An integrator will bolt a cutting tool of up to 23 kg to the moving face of a gantry's vertical slide, and this is that face. The datum is the middle of its four guide blocks, x across, y up. The blocks lie behind 10 mm spacers, centred at x ±54, y ±57.5, each with M5 threads 32 mm apart in x and 36 mm in y; the spacers end at y −82.75. Two pins of 5 mm must locate each spacer, at x ±54, y ±25. The ball nut's housing has M5 threads at x ±20, y −5.5 and −29.5. Nothing may rise above y 105. As the slide travels, the ball screw's lower support passes behind the plate within x ±17, 4 mm behind the spacers' front faces. Below the blocks the integrator wants a clear, flat area of at least 140 by 90 mm to drill for his own mount. Cutting force is 890 N at y −131.5, sideways or fore and aft; 60 a year.

The integrator needs a flat face that he can drill and tap himself, so I mill it from 12 mm 6061-T6 plate and brush the front. It is 158 mm wide and 276 mm high, from y 94.5 down to −181.5. Below the lowest screw heads about 100 mm stays blank. The integrator's own screws must end flush with the plate's back or short of it: the ball screw's lower support passes 4 mm behind this area, and a screw that stood out further would strike it.

The force acts 56 mm below the lowest row of screws and bends the plate there with 890 × 56 = 50 N m. Less four 9 mm counterbores, the modulus is (158 − 36) × 12² / 6 = 2,930 mm³ and the stress 17 MPa. Where the force acts, the plate gives by about 0.03 mm.

Twenty M5 screws go in from the front. Their counterbores are 5.2 mm deep, so a tool mount can lie across the heads. The four pin holes are blind, 8 mm deep from the back, and don't break the front face. They are reamed for a press fit, so the pins stay in the plate when the spacers come off. A 0.8 mm chamfer runs round the front edge.

The part in CadQuery (millimetres):

```python
"""Tool plate."""

import math
import cadquery as cq

CLEAR = {3: 3.4, 4: 4.5, 5: 5.5, 6: 6.6, 8: 9}
COUNTERBORE = {3: 6, 4: 8, 5: 9, 6: 11, 8: 15}
M5_SINK = 5.2
DRILL_POINT = 140
LEAD_IN = 0.5
DOWEL = 5
DOWEL_DEEP = 8
PRESS = -0.02
BLOCK_ALONG = 36
BLOCK_ACROSS = 32
Z_RAIL_SPAN = 108
Z_BLOCKS = 115
Z_MOUNTS = 40
HOUSING_ROWS = 24
TOOL_W, TOOL_H, TOOL_T, TOOL_R, TOOL_TOP, TOOL_EDGE = 158, 276, 12, 5, 94.5, 0.8
Z_NUT_DROP = 17.5
SPACER_PINS = 50


def grid(dx, dy, x=0, y=0):
    """The four corners of a hole pattern about x, y."""
    return [(x + i * dx / 2, y + j * dy / 2) for i in (-1, 1) for j in (-1, 1)]


Z_BLOCK_AT = grid(Z_RAIL_SPAN, Z_BLOCKS)
Z_BLOCK_HOLES = [p for x, y in Z_BLOCK_AT for p in grid(BLOCK_ACROSS, BLOCK_ALONG, x, y)]
Z_HOUSING_HOLES = grid(Z_MOUNTS, HOUSING_ROWS, y=-Z_NUT_DROP)
TOOL_PINS = grid(Z_RAIL_SPAN, SPACER_PINS)


def drill_tip(d):
    return d / 2 / math.tan(math.radians(DRILL_POINT / 2))


def blind_dowel_hole(fit):
    """The room of a reamed blind hole with its lead-in."""
    r, pilot, floor = (DOWEL + fit) / 2, DOWEL - 0.2, DOWEL_DEEP + 1
    return (
        cq.Workplane("XZ")
        .polyline([
            (0, 0), (r + LEAD_IN, 0), (r, LEAD_IN), (r, DOWEL_DEEP),
            (pilot / 2, DOWEL_DEEP), (pilot / 2, floor), (0, floor + drill_tip(pilot)),
        ])
        .close()
        .revolve(360, (0, 0), (0, 1))
    )


plate = (
    cq.Workplane("XY")
    .center(0, TOOL_TOP - TOOL_H / 2)
    .rect(TOOL_W, TOOL_H)
    .extrude(TOOL_T)
    .edges("|Z")
    .fillet(TOOL_R)
    .faces(">Z")
    .workplane(origin=(0, 0, 0))
    .pushPoints(Z_BLOCK_HOLES + Z_HOUSING_HOLES)
    .cboreHole(CLEAR[5], COUNTERBORE[5], M5_SINK)
    # the rim of the plate and the mouths of the counterbores
    .faces(">Z")
    .edges()
    .chamfer(TOOL_EDGE)
)

dowel_hole = blind_dowel_hole(PRESS).val()
dowel_holes = cq.Workplane("XY").pushPoints(TOOL_PINS).eachpoint(lambda loc: dowel_hole.moved(loc))

result = plate.cut(dowel_holes)
```
